- Two of these in each gripper pull the jaws together and push them apart. That makes 4,000 a year.
- Heights are from the seat round the jaw's pin, the lowest face that the link meets.
- Jaw's pin: 4 mm across, with a 0.3 mm radius at its root and a 5.6 mm head whose underside is 2.4 mm up and whose top is at 3.2 mm. It moves on a line through the crank's axis, from 8.2 to 25.4 mm out.
- Crank disc: 2.3 mm thick, with its underside at 3.8 mm. It has a 3.6 mm hole 9.5 mm from its axis, with a 0.3 mm lead-in at the underside.
- The disc's hub, 8.3 mm across, reaches down past the link on the crank's axis.
- The crank turns up to 129° from the point where its hole is nearest the jaw.
- Pull or push: about 50 N with the jaws shut, 105 N if they jam fully open.
- Both joints must turn freely and can't be lubricated later.

A straight link would hit the hub. With the jaws shut, the line between the two pivots passes only 3.8 mm from the crank's axis, and the hub alone has a radius of 4.15. So the link bows 5 mm outwards, which leaves about 2 mm to the hub at mid-length and 0.6 mm at the eye.

Its 16 mm between centres, added to the crank's 9.5, just reaches the open jaw at 25.4 mm. The strip is 5.4 mm wide and 2.2 mm thick, with a 7 mm eye round a 4.2 mm hole.

I mould it in acetal with the crank's pin in one piece. The pin stands on a collar that holds the disc above the head of the jaw's pin. It is 3.4 mm across with a rounded root, and its end is heat-staked to a 4.8 mm head with 0.1 mm of end play on each side. At 105 N the inner edge of the bow sees about 70 MPa: 61.6 from bending, reckoned as a curved beam, and 8.8 from the pull. Acetal yields at about 65 MPa, so the link as drawn would give if the jaws jam fully open. Before it is made, the strip must be widened to 7 mm on the same centre line (`LINK_W = 7`). That brings this stress down to about 47 MPa, and still leaves 0.6 mm to the hub and 0.7 mm to the other link. But the disc pulls 3.75 mm above the link's middle. Half of that offset is left at mid-length, where it adds 105 x 1.875 / (7 x 2.2² / 6) = 35 MPa and makes 82 in all. So the strip must also be thickened upwards to 3.2 mm, from the crank's pin to 4 mm short of the eye's centre. That keeps it 1.2 mm from the head of the jaw's pin and 0.5 mm under the disc. The stress is then about 44 MPa at mid-length and 47 MPa where the strip thins towards the eye. These sums leave out the notch at that step and the play in the joints, so a jam fully open is still to be tested.

The part in FreeCAD (millimetres):

```python
"""Curved link. Its pin stands in the crank disc at the origin, on a collar that keeps the disc above the jaws' pins; its eye takes the jaw's pin.
z = 0 is the link's underside, 0.1 mm above the seat from which the brief counts heights."""

import math
import FreeCAD as App
import Part
from FreeCAD import Vector

JAW_TOP = 12.5
CRANK_T = 2.3
LINK_L, LINK_W, LINK_BOW, LINK_T, LINK_EYE_D, LINK_LIFT = 16, 5.4, 5, 2.2, 7, 0.5


class Pivot:
    def __init__(self, d, grip, head_d, head_h):
        self.d, self.grip, self.head_d, self.head_h = d, grip, head_d, head_h


JAW_PIVOT, CRANK_PIVOT = Pivot(4, LINK_T, 5.6, 0.8), Pivot(3.4, CRANK_T, 4.8, 1.6)
PIVOT_PLAY, END_PLAY, PIVOT_ROOT_R, HEAD_ROOM = 0.2, 0.1, 0.3, 0.6
LINK_Z = JAW_TOP + LINK_LIFT + END_PLAY
CRANK_Z = LINK_Z + LINK_T + END_PLAY + JAW_PIVOT.head_h + HEAD_ROOM


def pivot_pin(pivot, seat_d, seat_h, staked):
    """A seat below z = 0 and a pin on it: with its head, or as moulded, longer by the head's volume."""
    r, top = pivot.d / 2, pivot.grip + 2 * END_PLAY
    head = Part.makeCylinder(pivot.head_d / 2, pivot.head_h, Vector(0, 0, top))
    rim = [e for e in head.Edges if abs(e.CenterOfMass.z - top - pivot.head_h) < 1e-6]
    head = head.makeFillet(0.7 * pivot.head_h, rim)
    length = top if staked else top + head.Volume / (math.pi * r * r)
    if staked:
        tip = [Vector(r, 0, length)]
    else:
        tip = [Vector(r, 0, length - PIVOT_ROOT_R), Vector(r - PIVOT_ROOT_R, 0, length)]
    outline = Part.makePolygon(
        [Vector(r, 0, PIVOT_ROOT_R)]
        + tip
        + [
            Vector(0, 0, length),
            Vector(0, 0, -seat_h),
            Vector(seat_d / 2, 0, -seat_h),
            Vector(seat_d / 2, 0, 0),
            Vector(r + PIVOT_ROOT_R, 0, 0),
        ]
    )
    k = PIVOT_ROOT_R * (1 - math.sqrt(0.5))
    root = Part.Arc(Vector(r + PIVOT_ROOT_R, 0, 0), Vector(r + k, 0, k), Vector(r, 0, PIVOT_ROOT_R)).toShape()
    section = Part.Face(Part.Wire(outline.Edges + [root]))
    pin = section.revolve(Vector(0, 0, 0), Vector(0, 0, 1), 360)
    if staked:
        pin = pin.fuse(head).removeSplitter()
    return pin


def pivot_hole(pivot):
    """Up from z = 0, with a lead-in that clears the pin's root."""
    r = (pivot.d + PIVOT_PLAY) / 2
    lead_in = Part.makeCone(r + PIVOT_ROOT_R, r, PIVOT_ROOT_R)
    bore = Part.makeCylinder(r, pivot.grip - PIVOT_ROOT_R, Vector(0, 0, PIVOT_ROOT_R))
    return lead_in.fuse(bore)


staked = True

collar_top = CRANK_Z - END_PLAY - LINK_Z
pin, hole = pivot_pin(CRANK_PIVOT, LINK_W - 0.4, collar_top - LINK_T, staked), pivot_hole(JAW_PIVOT)

# Curved slot: two concentric arcs with round ends
start, end = Vector(0, 0, 0), Vector(LINK_L, 0, 0)
bow_r = ((LINK_L / 2) ** 2 + LINK_BOW ** 2) / (2 * LINK_BOW)
centre = Vector(LINK_L / 2, bow_r - LINK_BOW, 0)
a = (start - centre) * (LINK_W / 2 / bow_r)
b = (end - centre) * (LINK_W / 2 / bow_r)
slot = Part.Wire([
    Part.Arc(start + a, Vector(LINK_L / 2, -LINK_BOW - LINK_W / 2, 0), end + b).toShape(),
    Part.Arc(end + b, end + Vector(-b.y, b.x, 0), end - b).toShape(),
    Part.Arc(end - b, Vector(LINK_L / 2, -LINK_BOW + LINK_W / 2, 0), start - a).toShape(),
    Part.Arc(start - a, start + Vector(a.y, -a.x, 0), start + a).toShape(),
])
link = Part.Face(slot).extrude(Vector(0, 0, LINK_T))
link = link.fuse(Part.makeCylinder(LINK_EYE_D / 2, LINK_T, end)).removeSplitter()
link = link.cut(hole.translated(end))
link = link.fuse(pin.translated(Vector(0, 0, collar_top))).removeSplitter()

result = link
Part.show(result)
```
